This is the forearm of a small robot arm, between the elbow's roll shaft and the wrist. Both neighbours end in a round plug that goes inside it. Datum: the elbow plug's end face, at 0.

- Elbow plug: 16.85 mm in diameter, from 0 to 16 mm, with M3 threads on two opposite sides at 7.5 mm.
- Wrist plug: the same diameter, from 83 to 99 mm, with M3 threads on two opposite sides at 88.5 mm, in line with the others.
- The wrist's flat plate begins at 99 mm, and the part must not touch it.
- Loads: 0.8 N m of bending at the elbow end, and 1.08 N m of twist when the roll servo stalls.
- Servo leads are strapped along the outside, so no sharp edges.
- 500 a year, used indoors by children.

A sawn length of drawn tube does this job with no machining except four holes. Aluminium 6063-T6 of 20 x 1.5 mm has a 17 mm bore, which slides over the 16.85 mm plugs.

The length is 96 mm. The tube starts flush with the elbow plug and stops 3 mm short of the wrist's plate, so the saw cut needs no close tolerance. A 3.4 mm drill goes right through 7.5 mm from each end, which puts the holes at 7.5 and 88.5 mm, over the plugs' threads.

Strength does not decide the wall. Bending gives 0.8 N m / 375 mm³ = 2 MPa. At stall each of the two screws at an end pushes on the wall, whose middle is 18.5 mm across, with 1.08 / 0.0185 = 58 N, or 13 MPa on a 3 mm screw. The tube weighs 23 g. Tumbling takes the burrs off for the leads, and then it is anodised.

The model, in CadQuery:

```python
"""Forearm tube."""

import cadquery as cq

M3 = 3.4
TUBE_D = 20
TUBE_WALL = 1.5
TUBE_L = 96
TUBE_SCREW = 7.5


tube = (
    cq.Workplane("XY")
    .circle(TUBE_D / 2)
    .circle(TUBE_D / 2 - TUBE_WALL)
    .extrude(TUBE_L)
)

cross_holes = (
    cq.Workplane("YZ")
    .pushPoints([(0, z) for z in (TUBE_SCREW, TUBE_L - TUBE_SCREW)])
    .circle(M3 / 2)
    .extrude(TUBE_D, both=True)
)

result = tube.cut(cross_holes)
```
